Two of these parts are moulded into the ends of a thermoset shaft and let it rock through 8.5° in oil-soaked sintered bushes, up to 300 times an hour. Measured from the shaft's end face, the bush begins 0.3 mm outward and is 8 mm long with an 8 mm bore; inward, a steel bar runs through the moulding with its top 6 mm below the axis. Each part carries up to 100 N across its axis and must not pull out of the moulding; 24,000 are needed a year in a dry cabinet.

A plain pin would rely on the moulding's grip alone, so this one has an anchor head, 11 mm across and 2.5 mm thick, at its buried end. The head's 5.5 mm radius clears the steel bar by 0.5 mm. The buried length is 13 mm.

Outside, the pin is 7.9 mm in diameter, which gives 0.1 mm of play in the bush. It stands out 7.5 mm, so 7.2 mm lie in the bush and the tip stays inside it. The last 0.5 mm is chamfered, so 6.7 mm carry the load, and the pressure is 100 / (7.9 x 6.7) = 1.9 MPa. Bending at the moulding's face is at most 100 x 7.5 / 48 = 16 MPa. A 0.5 mm chamfer leads the pin into the bush.

A head on a round shank is a natural cold-heading shape, and C10C suits it. The running surface is ground afterwards, then thinly zinc-plated so that the fit is kept.

The model, in build123d:

```python
"""Journal."""

from build123d import *

JOURNAL_D = 7.9
JOURNAL_IN, JOURNAL_OUT = 13, 7.5  # inside and outside the moulding


def outline(corners):
    """A face through corners (x, y), rounded where one has a radius (x, y, r)."""
    with BuildSketch() as face:
        Polygon(*[corner[:2] for corner in corners], align=None)
        for x, y, radius in (corner for corner in corners if len(corner) == 3):
            fillet(face.vertices().sort_by_distance((x, y, 0))[0], radius)
    return face.sketch


def journal_profile(stock=0):
    r = JOURNAL_D / 2 + stock
    return [(0, -JOURNAL_IN), (5.5, -JOURNAL_IN, 0.5), (5.5, 2.5 - JOURNAL_IN, 0.5), (r, 2.5 - JOURNAL_IN), (r, JOURNAL_OUT - 0.5), (r - 0.5, JOURNAL_OUT),
            (1.5, JOURNAL_OUT), (0, JOURNAL_OUT - 1)]


profile = journal_profile()

with BuildPart() as solid:
    with BuildSketch(Plane.XZ):
        add(outline(profile))
    revolve(axis=Axis.Z)

result = solid.part
```
